This piece holds the camera at the nose of a racing quadcopter, looking up 35 degrees. It stands between a floor and a deck 30 mm apart.

Datum: the craft's centre, nose toward -y. The front face meets the floor at y = -61.7 and leans back 35 degrees. The floor is 3 mm thick and has an 11 x 3.3 mm slot centred at y = -61.38. The deck is 2 mm thick, with the same slot at y = -39.87. Both slots have drilled corners. Nothing may stand out above the deck or below the floor. The deck is screwed down last and may press on your piece, which must not rattle.

The camera weighs up to 15 g (1 N in a 7 g turn), with an M12 lens holder and M2 holes on a 22 mm square. Propeller tips pass 14.7 mm from the centreline on both sides. We build 3,000 a year, cheaply, for outdoor use.

A flat plate with a tab at each end needs no screws of its own. It is routed from 1.5 mm phenolic laminate, which is cheap and stiff enough for 1 N.

The body is 27 mm wide, 1.2 mm inside the propeller tips, and 35.7 mm from shoulder to shoulder. That length is 0.05 mm too tall at each shoulder. The deck therefore springs down on it and leans it back until both tab tips press on their slot walls, also by 0.05 mm. Shoulders follow the measured sheet thickness, because a thicker sheet stands taller when it leans.

The tabs are 10.9 mm wide. The lower is 3.4 mm long and the upper 2.2 mm, so both end inside their plates. Drilled reliefs of 1.5 mm at the tab roots let the shoulders seat.

An 18 x 18.5 mm window passes the lens holder, with a round lobe on each side. Beside the lobes only 1.1 mm remains. At 1 N in mid-span the stress there is about 11 MPa, but a crash will break it there first.

The part in OpenSCAD (millimetres):

```openscad
// Camera plate, drawn flat: y runs up the plate from the lower shoulder, x = 0 is the craft's centreline, and the front face is at z = 1.5.

$fn = 96;

M2_CLEAR = 2.2;
LEAD_IN = 0.3;
BAY_H = 30;
// shoulders and slots follow the sheet's thickness, which is measured for each lot
CAMERA_T = 1.5;
CAMERA_LEAN = 35;
CAMERA_W = 27;
CAMERA_R = 1;
NIP = 0.05;  // interference at each shoulder and at each tab's tip
TAB_W = 10.9;
// both end inside their plates, so the battery lies on a flat deck
LOWER_TAB_L = 3.4;
UPPER_TAB_L = 2.2;
RELIEF_D = 1.5;
LENS_Y = 22;
LENS_WINDOW = [18, 18.5];
LENS_WINDOW_R = 1;
LOBE_X = 9.4;
LOBE_D = 6;
CAMERA_HOLES = 22;  // square, for M2 button heads, which clear the top plate
SHIELD_TIP_Y = 1.6;
SHIELD_SIDE_Y = 5.8;
SHIELD_TOP_Y = 8.9;
SHIELD_HALF = 6.6;
SHIELD_R = 1.4;
SHOULDER_LIFT = CAMERA_T * sin(CAMERA_LEAN) - NIP;  // the lower shoulder stands on its rear edge
CAMERA_H = (BAY_H + NIP - SHOULDER_LIFT) / cos(CAMERA_LEAN);  // from shoulder to shoulder
eps = 0.01;

module rounded_rectangle(size, r) {
    offset(r = r)
        square([size[0] - 2 * r, size[1] - 2 * r], center = true);
}

module chamfered_rectangle(size, c) {
    hull() {
        square([size[0] - 2 * c, size[1]], center = true);
        square([size[0], size[1] - 2 * c], center = true);
    }
}

module camera_outline() {
    translate([0, (CAMERA_H + UPPER_TAB_L - LOWER_TAB_L) / 2])
        chamfered_rectangle([TAB_W, LOWER_TAB_L + CAMERA_H + UPPER_TAB_L], LEAD_IN);
    translate([0, CAMERA_H / 2])
        rounded_rectangle([CAMERA_W, CAMERA_H], CAMERA_R);
}

// Passes an M12 lens holder.
module lens_window() {
    translate([0, LENS_Y]) {
        rounded_rectangle(LENS_WINDOW, LENS_WINDOW_R);
        for (x = [-LOBE_X, LOBE_X])
            translate([x, 0])
                circle(d = LOBE_D);
    }
}

module shield_window() {
    offset(r = SHIELD_R)
        offset(delta = -SHIELD_R)
            polygon([
                [0, SHIELD_TIP_Y],
                [SHIELD_HALF, SHIELD_SIDE_Y],
                [SHIELD_HALF, SHIELD_TOP_Y],
                [-SHIELD_HALF, SHIELD_TOP_Y],
                [-SHIELD_HALF, SHIELD_SIDE_Y]
            ]);
}

module plate() {
    difference() {
        linear_extrude(CAMERA_T)
            camera_outline();
        translate([0, 0, -eps])
            linear_extrude(CAMERA_T + 2 * eps) {
                lens_window();
                shield_window();
                for (x = [-1, 1], y = [-1, 1])
                    translate([x * CAMERA_HOLES / 2, LENS_Y + y * CAMERA_HOLES / 2])
                        circle(d = M2_CLEAR);
                for (x = [-TAB_W / 2, TAB_W / 2], y = [0, CAMERA_H])
                    translate([x, y])
                        circle(d = RELIEF_D);
            }
    }
}

plate();
```
